A servo motor's encoder sits behind its rear shield and must be kept dry under coolant jets, yet stay easy to reach. Taking the shield's back face as zero, the encoder is 48 mm across and reaches 35 mm back, with a loop of cable round it. The shield offers a 102 mm spigot, 6 mm high with an O-ring, and four M4 threads on a 62 mm radius at 45°. The cover also carries the feedback receptacle, facing +x and centred 28 mm back: a 38.1 mm square flange on M3 screws at 29.4 mm square, with a 26 mm rear shell and contacts reaching 10 mm inward. Its plug has a 37.3 mm nut that must clear the shield. Nothing may reach more than 70 mm back. Plan for 20,000 covers a year.

The cup, its ears and the flat for the receptacle come out of one A380 die casting, and only the joint, holes and threads are machined. The receptacle's opening lies across the die's draw, so one slide forms it together with the flat.

The cup is 110 mm across at its mouth, which leaves a 4 mm wall round the 102 mm register. The lid is also 4 mm, with its inside 43 mm back, 8 mm clear of the encoder. Four 5 mm thick ears take the M4 screws outside the seal.

The flat lies 48 mm from the axis. With its centre 28 mm back, 9 mm remains between the plug's nut and the shield. Two ribs inside thicken the wall for the blind M3 threads, so those screws open no path for water. Four cast collars, 0.8 mm high, set how far the receptacle's gasket is squeezed.

The model, in build123d:

```python
"""Encoder cover, in the motor's frame: z runs along the shaft from the motor's mounting face.

The shield's back face, the brief's zero, lies at z = BACK_Z = -152, and back is toward -z.
"""

import functools
import math
from build123d import *

STOCK = 0.5  # machining stock on the die castings
NOSE = 0.5  # radius in turned inside corners
LEAD_IN = 0.5  # chamfer on bores, spigots and shoulders
SPIGOT_H = 6
GASKET_GAP = 0.8
STOP_D = 5
PITCH = {3: 0.5, 4: 0.7, 6: 1, 8: 1.25, 12: 1.75}
CLEAR = {3: 3.4, 4: 4.5, 8: 9}
REAR_Z = -143
SHIELD_T = 9
BACK_Z = REAR_Z - SHIELD_T
RIM_OD = 102
END_Z, LID_Z, COVER_R, COVER_WALL = -200, -199, 55, 4
EAR_AT = 62
EAR_R = 6
EAR_T = 5
EAR_M = 4
TURRET_X, TURRET_W, TURRET_Z, TURRET_HOLE, TURRET_THREAD = 48, 38, -180, 27, 7.5  # a flat in the cover; it leaves 9 between the shield and the plug's coupling nut of 37.3
FEEDBACK = dict(side=38.1, thick=3, holes=29.4, thread=31.75, height=22.5, rear=26)  # size 20, 1 1/4-18 UNEF
SHELL_M = 3
FEEDBACK_X = TURRET_X + GASKET_GAP


def lean(depth, degrees):
    return depth * math.tan(math.radians(degrees))


def turn(point, degrees):
    v = Vector(*point[:2]).rotate(Axis.Z, degrees)
    return (v.X, v.Y, *point[2:])


def around(point, count, start=0):
    return [turn(point, start + 360 * k / count) for k in range(count)]


def square(side):
    return around((side / 2, side / 2), 4)


def section(points, plane=Plane.XZ):
    """A closed outline through (a, b) or (a, b, corner radius)."""
    with BuildSketch(plane) as sketch:
        Polygon(*[p[:2] for p in points], align=None)
        for p in points:
            if len(p) > 2:
                fillet(sketch.vertices().sort_by_distance((*p[:2], 0))[0], p[2])
    return sketch.sketch


def tapped(size, thread):
    """Half section of a blind tapped hole along -z: thread, tap drill, drill point."""
    core, deep = (size - PITCH[size]) / 2, thread + 2.5 * PITCH[size]
    return section([(0, 0), (size / 2, 0), (size / 2, -thread), (core, -thread), (core, -deep), (0, -deep - lean(core, 20))])


@functools.cache
def tapped_hole(size, thread):
    with BuildPart() as hole:
        revolve(tapped(size, thread), Axis.Z)
    return hole.part


def from_front(points, z):
    return [Location((x, y, z)) for x, y in points]


def from_side(points, x):
    return [Location((x, y, z), (0, 90, 0)) for y, z in points]


EARS = around((EAR_AT, 0), 4, 45)
TURRET_SCREWS = [(y, TURRET_Z + z) for y, z in square(FEEDBACK["holes"])]


@functools.cache
def gasket_stop(stock=0):
    with BuildPart() as stop:
        with BuildSketch():
            Circle(STOP_D / 2)
        extrude(amount=GASKET_GAP + stock, taper=3)
    return stop.part


def register_path(d, z, way, deep, inner):
    """Bored outline of a register from its mouth at z, with a 20 degree lead-in for the O-ring."""
    return [(d / 2 + LEAD_IN, z), (d / 2, z + way * 1.4), (d / 2, z + way * deep, NOSE), (inner, z + way * deep)]


COVER_REGISTER_PATH = register_path(RIM_OD, BACK_Z, -1, SPIGOT_H + 0.3, RIM_OD / 2 - 2)


def turret_core():
    """The flat for the feedback receptacle, and the tapered hole under it."""
    step, out, past = TURRET_Z + TURRET_W / 2 + 0.5, COVER_R + 1, END_Z - 3
    with BuildPart() as core:
        extrude(section([(TURRET_X, past), (TURRET_X, step), (out, step + 0.3), (out, past)]), amount=COVER_R / 2 + 2, both=True)
        with BuildSketch(Plane.YZ.offset(TURRET_X)):
            with Locations((0, TURRET_Z)):
                RectangleRounded(TURRET_HOLE + 0.6, TURRET_HOLE + 0.6, 5)
        extrude(amount=-14, taper=2.5)
    return core.part


def cover_room():
    floor, wall = LID_Z + COVER_WALL, TURRET_X - COVER_WALL - 0.5
    with BuildPart() as room:
        revolve(section([(0, BACK_Z + STOCK), (RIM_OD / 2 - 0.4, BACK_Z + STOCK), (RIM_OD / 2 - 0.4 - lean(BACK_Z - floor, 1.6), floor, 1.5), (0, floor)]), Axis.Z)
        with BuildSketch(Plane.XY.offset(floor)):  # the wall behind the flat, with two ribs for the receptacle's screws
            with Locations((wall, 0)):
                Rectangle(COVER_R - wall, COVER_R, align=(Align.MIN, Align.CENTER))
                with GridLocations(0, FEEDBACK["holes"], 1, 2):
                    SlotOverall(11, 7.2)
        extrude(amount=BACK_Z - SPIGOT_H - 0.5 - floor, taper=1, mode=Mode.SUBTRACT)
    return room.part


@functools.cache
def cover_casting():
    mouth = BACK_Z + STOCK
    high = mouth - END_Z
    with BuildPart() as casting:
        revolve(section([(0, mouth), (COVER_R, mouth), (COVER_R - lean(high, 1.5), LID_Z, 4), (0, LID_Z)]), Axis.Z)
        turret = [(TURRET_W / 2 + lean(high, 1), mouth), (TURRET_W / 2, END_Z, 0.8)]
        extrude(section(turret + [(-p[0], *p[1:]) for p in turret[::-1]], Plane.YZ.offset(TURRET_X)), amount=TURRET_W / 2, dir=(-1, 0, 0))
        with BuildSketch(Plane.XY.offset(mouth)):
            with PolarLocations(EAR_AT - EAR_R, 4, 45):
                SlotCenterToCenter(2 * EAR_R, 2 * EAR_R)
        extrude(amount=-EAR_T - STOCK, taper=2.5)
        add([cover_room(), turret_core()], mode=Mode.SUBTRACT)
        with Locations(from_side(TURRET_SCREWS, TURRET_X)):
            add(gasket_stop())
    return casting.part


with BuildPart() as cover:
    add(cover_casting())
    split(bisect_by=Plane.XY.offset(BACK_Z), keep=Keep.BOTTOM)
    revolve(section([*COVER_REGISTER_PATH, (COVER_REGISTER_PATH[-1][0], BACK_Z)]), Axis.Z, mode=Mode.SUBTRACT)
    with Locations(from_front(EARS, BACK_Z)):
        Hole(CLEAR[EAR_M] / 2, EAR_T + 1)
    with Locations(from_side(TURRET_SCREWS, FEEDBACK_X)):
        add(tapped_hole(SHELL_M, TURRET_THREAD), mode=Mode.SUBTRACT)

result = cover.part
```
